A mower's housing swings on a fixed hinge pin at each side. This ring passes the side thrust from the housing's bush to the pin's shoulder.

Along the pin, from the bush's flange face outward:
- the shoulder stands at 8.2 mm; it is 70 mm in diameter, with a 1 mm chamfer at its rim
- the journal is 49.88 mm, with a fillet of 5 mm radius running into the shoulder; nothing may touch that fillet.

The bronze bush has a 50 mm bore and a 62 mm flange, 3 mm thick. Round the flange lies an O-ring, 4 mm thick on a 66 mm centre line, which has to seal against the ring to keep grease in.

On a 35° side slope one ring may carry 4.6 kN. The hinge moves slowly, through 11°. Mud and water outside. Two per machine, 60 a year.

The fillet keeps the pin strong but leaves no square corner to run against, so the ring has to bridge it. A 6 mm chamfer at 45° in the bore's outer end does this. At mid-corner it stays about 2.2 mm off the fillet, and it is quicker to turn than a matching radius.

A 5 mm chamfer, equal to the fillet's radius, would clear the fillet by only 0.1 mm at its two ends, and by nothing where the ring hangs on the journal. Turned slightly small, or with the fillet slightly large, it would touch. The extra millimetre keeps the chamfer at least 0.7 mm off the fillet all along.

The 6 mm chamfer leaves a flat seat about 3 mm wide on the shoulder: 4.6 kN on 600 mm² is under 8 MPa. The bush's flange bears on a wider face and sees about 5 MPa.

The ring is 8 mm thick, so the hinge keeps 0.2 mm of play there. The bore of 50.1 mm slips over the journal. The outside is 70 mm, as the shoulder, which gives the O-ring on its 66 mm line a flat face to seal on; a ring only as wide as the flange would miss it.

It is turned from S355 bar and zinc-plated against the wet.

The model, in build123d:

```python
"""Thrust ring. z = 0 is its face toward the bush, 0.2 mm out from the bush's flange; z runs outward to the pin's shoulder."""

from math import acos, sin, tan
from build123d import *

CUT = Mode.SUBTRACT
BOSS_D = 70
HINGE_D = 50
HINGE_FILLET, THRUST_T = 5, 8  # a ring bridges the pin's fillet, where 590 N m give 48 MPa at rest and a peak of 225 in a 3 g bump
HINGE_NECK = BOSS_D


def path(points, closed):
    """Lines through (u, v, radius) points, with a tangent arc at each corner that has a radius."""
    corners = []
    for k, (u, v, *radius) in enumerate(points):
        here = Vector(u, v)
        if not (radius and radius[0]) or not closed and k in (0, len(points) - 1):
            corners.append([here])
            continue
        back, on = [(Vector(*points[j % len(points)][:2]) - here).normalized() for j in (k - 1, k + 1)]
        half = acos(back.dot(on)) / 2
        run, rise = radius[0] / tan(half), radius[0] / sin(half) - radius[0]
        corners.append([here + back * run, here + (back + on).normalized() * rise, here + on * run])
    pairs = zip(corners, corners[1:] + corners[:1] * closed)
    lines = [Edge.make_line(a[-1], b[0]) for a, b in pairs if (a[-1] - b[0]).length > 1e-6]
    return lines + [Edge.make_three_point_arc(*c) for c in corners if len(c) == 3]


def upright(face):
    return face if face.normal_at().Z > 0 else -face


def outline(points, radius=0):
    """A face inside the points; a third number is that corner's own radius."""
    return upright(Face(Wire(path([p if len(p) == 3 else (*p, radius) for p in points], True))))


def stepped(steps, bore=None, lead=0.5):
    """The half section of a turned piece. steps and bore: (diameter, length) from z = 0 up; open corners get the lead-in."""
    def side(rows, sign):
        points, z = [], 0
        for k, (d, length) in enumerate(rows):
            r = d / 2
            first = d and (k == 0 or sign * d > sign * rows[k - 1][0] + 2 * lead)
            last = d and (k == len(rows) - 1 or sign * d > sign * rows[k + 1][0] + 2 * lead)
            points += [(r - sign * lead, z), (r, z + lead)] if first else [(r, z)]
            z += length
            points += [(r, z - lead), (r - sign * lead, z)] if last else [(r, z)]
        return points
    return Plane.XZ * outline(side(steps, 1) + side(bore or [(0, sum(length for _, length in steps))], -1)[::-1])


THRUST_BORE = HINGE_D + 0.1
THRUST_CHAMFER = HINGE_FILLET + 1  # its ends clear the fillet too, even where the ring hangs on the journal

with BuildPart() as collar:
    revolve(stepped([(HINGE_NECK, THRUST_T)], [(THRUST_BORE, THRUST_T)]), Axis.Z)
    with Locations((0, 0, THRUST_T)):
        Cone(THRUST_BORE / 2, THRUST_BORE / 2 + THRUST_CHAMFER, THRUST_CHAMFER, align=(Align.CENTER, Align.CENTER, Align.MAX), mode=CUT)

result = collar.part
```
